A small tracked robot needs its front tub, 250 a year, to keep the track drives, flipper drive and electronics dry between two flank plates 246 mm apart. From the front axle's middle (x across, y forward, z up), each flank seats a 55 x 9 mm bearing from x=93, a 65 mm bearing carrier from x=115, a 10 mm idler pin at (y, z) = (-59.1, -10.4) and a 58 mm motor at (-104.1, -10.4), and takes its plate on M4 at (-229, -49), (-229, 28.5), (-154, -50), (-154, 29.5), (-73, 29.5) and (-28, -50). The deck lands at z=35 on M4 at x=±116, y=-200, -126, -32 and 29; the floor takes the flipper brackets' M5 at x=35 and 70.5, y=-51.5, -32 and -12.5, and a computer's M3 at x=±84, y=-211 and -151; three 34 x 9 mm sockets enter the rear wall, y=-236, at x=0 and ±82, z=3, each with its cap's M3 23 mm to either side. A brake resistor's M3 pass the floor at (x, y) = (-75, -78) and (-35, -56); all the floor's screws come from below, on 1 mm bonded seals. A 5 mm lip behind the rear wall, z=-39 to -34, takes a bay floor on M4 at x=±35 and ±105 and a payload ledge on M3 at x=-20, 18, 56 and 94, all at y=-248. Cables pass the rear wall through 12 mm glands at (x, z) = (-76, -16) and (-57, -16) and an 8 mm one at (-47, 21), and each flank through 8 mm holes at (y, z) = (-227, -6) and (-227, 15).

The axle's bearing and its carrier must stay in line under the track's pull. So the tub is one piece of 6061-T6, milled from plate, and both seats are bored from the flank; a welded tub would have to be machined there anyway.

A gear pocket is sunk 21 mm into each flank, and 27 to 29 mm where neither the idler's pin nor a bearing needs the wall. Its metal wraps the carrier on every side but the idler's, where the gears mesh.

The inner room is 184 mm wide with 11 mm corners, which a 20 mm cutter can follow. Its floor is 2.5 mm thick, but stays 8.5 mm under the flipper brackets, where the drive's reaction enters. The nose is rounded at 44 mm, and the room steps up behind it.

The screws of deck and flank plates end in blind threads, so water has no way in along them.

At x=±82 the outer two sockets overlap the room's corners. Their slots reach x=±99, but the room ends at ±92 behind an 11 mm corner, so with plain slots about 15 of their 34 mm would open onto metal or into the gear pocket, where no lead could get through to the room. So a way for the leads, 32 mm wide and 6 mm high, is milled on through these slots to 17 mm from the rear face. It cuts through the corner behind the socket, and leaves 2 mm of metal above the flank's lower cable hole. It also joins the room to the gear pocket, but higher up than that hole already does, and 98 mm behind the nearest gear.

CAD program (FreeCAD, mm):

```python
"""Hull. The tub that carries the drives and the electronics, with a gear pocket in each flank. The front axle's middle lies at y = 254, z = 89."""

import math
import FreeCAD as App
import Part
from FreeCAD import Vector

AXLE_Y, AXLE_Z = 254, 89
INNER_BEARING_X = 93
CARRIER_D = 65
AXLE_SEAT = 54.97
HULL_X, HULL_BACK, HULL_NOSE, HULL_FLOOR, HULL_TOP, HULL_WALL, NOSE_R = 123, 18, 291, 33, 124, 2.5, 44
CAVITY_X, CAVITY_NOSE, MOTOR_WALL_X, GEAR_WALL_X, HULL_PAD = 92, 285, 96, 102, 41.5
SIDE_T = 3
DECK_NOSE = 289
DECK_RIB_Y = 222
FLOOR_Z = 50
PORT_PITCH, PORT_Z = 82, 92
FEEDS_AT = ((27, 83), (27, 104))
GLANDS_AT = ((-76, 73), (-57, 73))
FIBRE_GLAND_AT, RESISTOR_AT = (-47, 110), (-55, 187)
LEDGE_BACK = -5
LEDGE_FOOT = FLOOR_Z + 5
COMPUTER_AT = (0, 73)
BRACKET_X = 31
STEADY_X = 66.5
BRACKET_T = 8
TRACK_MOTOR_D = 58


def polar(radius, angle, centre=(0, 0)):
    return centre[0] + radius * math.cos(math.radians(angle)), centre[1] + radius * math.sin(math.radians(angle))


def circle_of(diameter, count, start=0, centre=(0, 0)):
    return [polar(diameter / 2, start + 360 * k / count, centre) for k in range(count)]


def grid(us, vs):
    return [(u, v) for u in us for v in vs]


def row(pitch, count, middle=0):
    return [middle + pitch * (k - (count - 1) / 2) for k in range(count)]


def spot(axis, level, at=(0, 0)):
    """A point at a level along an axis. at is (y, z), (x, z) or (x, y) on the plane across that axis."""
    u, v = at
    return {"X": Vector(level, u, v), "Y": Vector(u, level, v), "Z": Vector(u, v, level)}[axis]


def panel(u0, u1, v0, v1, radius=0):
    return [(u, v, radius) for u, v in ((u0, v0), (u1, v0), (u1, v1), (u0, v1))]


def prism(corners, axis, start, end):
    """Extrudes a square-cornered outline through (u, v) or (u, v, radius) along an axis, from one level to another."""
    points = [spot(axis, start, c[:2]) for c in corners]
    turns = []
    for k, here in enumerate(points):
        radius = corners[k][2] if len(corners[k]) > 2 else 0
        back = (points[k - 1] - here).normalize() * radius
        on = (points[(k + 1) % len(points)] - here).normalize() * radius
        turns.append((radius, here + back, here + (back + on) * (1 - math.sqrt(0.5)), here + on))
    edges = []
    for turn, following in zip(turns, turns[1:] + turns[:1]):
        radius, first, middle, last = turn
        if radius:
            edges.append(Part.Arc(first, middle, last).toShape())
        edges.append(Part.LineSegment(last, following[1]).toShape())
    return Part.Face(Part.Wire(edges)).extrude(spot(axis, end - start))


def slot(length, width, centre, axis, start, end):
    u, v = centre
    r, reach = width / 2, (length - width) / 2
    a, b, c, d, e, f = [spot(axis, start, at) for at in (
        (u - reach, v - r), (u + reach, v - r), (u + reach + r, v),
        (u + reach, v + r), (u - reach, v + r), (u - reach - r, v))]
    curves = [Part.LineSegment(a, b), Part.Arc(b, c, d), Part.LineSegment(d, e), Part.Arc(e, f, a)]
    return Part.Face(Part.Wire([curve.toShape() for curve in curves])).extrude(spot(axis, end - start))


def disc(diameter, axis, start, end, *centres):
    return [Part.makeCylinder(diameter / 2, end - start, spot(axis, start, at), spot(axis, 1)) for at in centres]


def bore(diameter, depth, level, at):
    """A seat with a lead-in at its mouth, sunk towards the hull's middle."""
    r, way = diameter / 2, Vector(-1, 0, 0)
    return [Part.makeCone(r + 0.4, r, 0.4, spot("X", level, at), way),
            Part.makeCylinder(r, depth - 0.4, spot("X", level - 0.4, at), way)]


def tapped(d, pitch, length, mouth, way):
    """A blind tapped hole with room under the screw's tip."""
    depth, core, room = length + 1.6 * pitch, d - pitch, 1.7 * pitch
    return [Part.makeCylinder(d / 2, depth, mouth, way),
            Part.makeCylinder(core / 2, room, mouth + way * depth, way),
            Part.makeCone(core / 2, 0, 0.3 * core, mouth + way * (depth + room), way)]


def sharp_edges(solid):
    """The edges along X at which the solid has a sharp outside corner."""
    found = []
    for edge in solid.Edges:
        if edge.BoundBox.XLength > 1:
            around = [edge.CenterOfMass + spot("X", 0, polar(0.05, angle)) for angle in range(0, 360, 10)]
            if sum(solid.isInside(point, 1e-6, False) for point in around) < 15:
                found.append(edge)
    return found


AXLE_AT = (AXLE_Y, AXLE_Z)
IDLER_AT = polar(1.5 * (40 + 40) / 2, 190, AXLE_AT)
TRACK_MOTOR_AT = polar(1.5 * (40 + 20) / 2, 180, IDLER_AT)
FLIPPER_MOTOR_AT = polar(1.5 * (32 + 20) / 2, 215, AXLE_AT)
HULL_BED = HULL_FLOOR + HULL_WALL

HULL_BOLTS = [(25, 40), (25, 117.5), (100, 39), (100, 118.5), (181, 118.5), (226, 39)]
DECK_BOLTS = grid((-116, 116), (54, 128, DECK_RIB_Y, DECK_NOSE - 6))  # four pairs
COMPUTER_BOLTS = grid((-84, 84), row(60, 2, COMPUTER_AT[1]))
RESISTOR_BOLTS = [(RESISTOR_AT[0] + k * 20, RESISTOR_AT[1] + k * 11) for k in (-1, 1)]
BRACKET_BOLTS = grid([x + BRACKET_T / 2 for x in (BRACKET_X, STEADY_X)], row(19.5, 3, FLIPPER_MOTOR_AT[0]))


def hull_cavity(nose=CAVITY_NOSE):
    return panel(-CAVITY_X, CAVITY_X, HULL_BACK + 3.5, nose, 11)


def gear_room(start, end, walls):
    """The room inside a flank's lining, less its bosses and walls, with its sharp corners rounded."""
    lining = prism([(HULL_BACK + HULL_WALL, HULL_BED), (HULL_NOSE - HULL_WALL, HULL_BED, NOSE_R - HULL_WALL),
                    (HULL_NOSE - HULL_WALL, HULL_TOP - HULL_WALL), (HULL_BACK + HULL_WALL, HULL_TOP - HULL_WALL)], "X", start, end)
    bosses = []
    for at in HULL_BOLTS + [(y, HULL_TOP - 7) for x, y in DECK_BOLTS if x > 0 and y < DECK_RIB_Y]:
        boss = disc(13, "X", start, end, at)[0]
        if at[1] < AXLE_Z:
            boss = boss.rotated(spot("X", start, at), Vector(1, 0, 0), 180)  # keeps the seam inside the floor
        bosses.append(boss)
    room = lining.cut(bosses + walls).removeSplitter().Solids[0]
    return room.makeFillet(4.5, sharp_edges(room))


jaw_y, jaw_z = DECK_RIB_Y - 7, AXLE_Z + 15.5

# holds the bearing carrier on all sides but the idler's
span = ("X", GEAR_WALL_X, HULL_X)
seat_wall = disc(CARRIER_D + 7, *span, AXLE_AT)[0].fuse([
    prism(panel(jaw_y, HULL_NOSE, jaw_z, HULL_TOP), *span),
    prism(panel(AXLE_Y + 19, HULL_NOSE, 0, HULL_TOP), *span)])
seat_wall = seat_wall.cut(
    disc(CARRIER_D + 1, *span, IDLER_AT)
    + disc(CARRIER_D - 1, *span, AXLE_AT)  # the carrier's bore takes the rest
    + [prism(panel(0, AXLE_Y, AXLE_Z, jaw_z), *span)])
pocket = gear_room(GEAR_WALL_X, HULL_X, seat_wall.Solids)

span = ("X", MOTOR_WALL_X, GEAR_WALL_X)
gear_wall = [
    slot(AXLE_Y - IDLER_AT[0] + 20, 20, ((IDLER_AT[0] + AXLE_Y) / 2, IDLER_AT[1]), *span),
    prism(panel(jaw_y, AXLE_Y, IDLER_AT[1], HULL_TOP), *span),
    disc(CARRIER_D + 7, *span, AXLE_AT)[0],
    prism(panel(AXLE_Y + 6, HULL_NOSE, 0, HULL_TOP), *span)]
motor_room = gear_room(MOTOR_WALL_X, GEAR_WALL_X, gear_wall)

flank = [(HULL_BACK, HULL_FLOOR), (HULL_NOSE, HULL_FLOOR, NOSE_R), (HULL_NOSE, HULL_TOP, HULL_NOSE - DECK_NOSE), (HULL_BACK, HULL_TOP)]
hull = prism(flank, "X", -HULL_X, HULL_X)
hull = hull.fuse(prism(panel(LEDGE_BACK, HULL_BACK, FLOOR_Z, LEDGE_FOOT), "X", -HULL_X, HULL_X)).removeSplitter()

for nose, floor in ((CAVITY_NOSE, HULL_FLOOR + 29), (CAVITY_NOSE - 4, HULL_FLOOR + 21), (AXLE_Y + 14, HULL_PAD)):
    hull = hull.cut(prism(hull_cavity(nose), "Z", floor, HULL_TOP))
hull = hull.cut(prism(panel(-CAVITY_X, BRACKET_X - 6, HULL_BACK + 3.5, AXLE_Y + 21.5, 11), "Z", HULL_PAD + 6, HULL_TOP))
hull = hull.cut(prism([
    (-CAVITY_X, HULL_BACK + 3.5, 11), (CAVITY_X, HULL_BACK + 3.5, 11), (CAVITY_X, FLIPPER_MOTOR_AT[0] - 28, 11),
    (BRACKET_X - 6, FLIPPER_MOTOR_AT[0] - 28), (BRACKET_X - 6, AXLE_Y - 3, 11), (-CAVITY_X, AXLE_Y - 3, 11)], "Z", HULL_BED, HULL_TOP))
hull = hull.removeSplitter()

# the right flank's cuts; the left flank mirrors them
cuts = [pocket, motor_room]
cuts.append(prism(panel(HULL_BACK + 16, TRACK_MOTOR_AT[0] - 40, HULL_BED + 11, HULL_TOP - 14, 9.5), "X", CAVITY_X + 2, MOTOR_WALL_X))
cuts += bore(AXLE_SEAT, GEAR_WALL_X - INNER_BEARING_X, GEAR_WALL_X, AXLE_AT)
cuts += disc(49, "X", CAVITY_X - 6, GEAR_WALL_X, AXLE_AT)
cuts += bore(TRACK_MOTOR_D + 0.2, 5, MOTOR_WALL_X, TRACK_MOTOR_AT)
cuts += bore(CARRIER_D, HULL_X - GEAR_WALL_X, HULL_X, AXLE_AT)
# Dimples behind a tapped plate, so that its screws can't bottom.
for at in [polar(37.5, angle, AXLE_AT) for angle in (30, 150, 210, 330)]:
    cuts += disc(3.8, "X", HULL_X - 1, HULL_X, at)
    cuts.append(Part.makeCone(1.9, 0, 0.3 * 3.8, spot("X", HULL_X - 1, at), Vector(-1, 0, 0)))
cuts += bore(10, 11, GEAR_WALL_X, IDLER_AT)
cuts += disc(8, "X", CAVITY_X - 8, HULL_X, *FEEDS_AT)
cuts += disc(4, "X", CAVITY_X, MOTOR_WALL_X, *circle_of(66, 4, 45, TRACK_MOTOR_AT))
for at in HULL_BOLTS:
    cuts += tapped(4, 0.7, 12 - SIDE_T, spot("X", HULL_X, at), Vector(-1, 0, 0))
for tool in cuts:
    hull = hull.cut(tool)
    hull = hull.cut(tool.mirror(Vector(0, 0, 0), Vector(1, 0, 0)))
hull = hull.removeSplitter()

for x in row(PORT_PITCH, 3):
    hull = hull.cut(slot(34, 9, (x, PORT_Z), "Y", HULL_BACK, HULL_BACK + 4))
    hull = hull.cut(slot(32, 6, (x, PORT_Z), "Y", HULL_BACK, HULL_BACK + 17))  # the leads' way, through the room's corner behind an outer socket

holes = disc(12, "Y", HULL_BACK, HULL_BACK + 4, *GLANDS_AT)
holes += disc(8, "Y", HULL_BACK, HULL_BACK + 4, FIBRE_GLAND_AT)
holes += disc(3, "Y", HULL_BACK, HULL_BACK + 3.5, *[(x + k * 23, PORT_Z) for x in row(PORT_PITCH, 3) for k in (-1, 1)])
holes += disc(4, "Z", FLOOR_Z, LEDGE_FOOT, *grid(row(70, 4), [6]))
holes += disc(3, "Z", FLOOR_Z, LEDGE_FOOT, *grid(row(38, 4, 37), [6]))
for at in DECK_BOLTS:
    holes += tapped(4, 0.7, 25 - 18.5, spot("Z", HULL_TOP, at), Vector(0, 0, -1))
holes += disc(5.5, "Z", HULL_FLOOR, HULL_PAD, *BRACKET_BOLTS)
holes += disc(3.4, "Z", HULL_FLOOR, HULL_BED, *COMPUTER_BOLTS, *RESISTOR_BOLTS)
for hole in holes:
    hull = hull.cut(hole)

result = hull.removeSplitter()
Part.show(result)
```
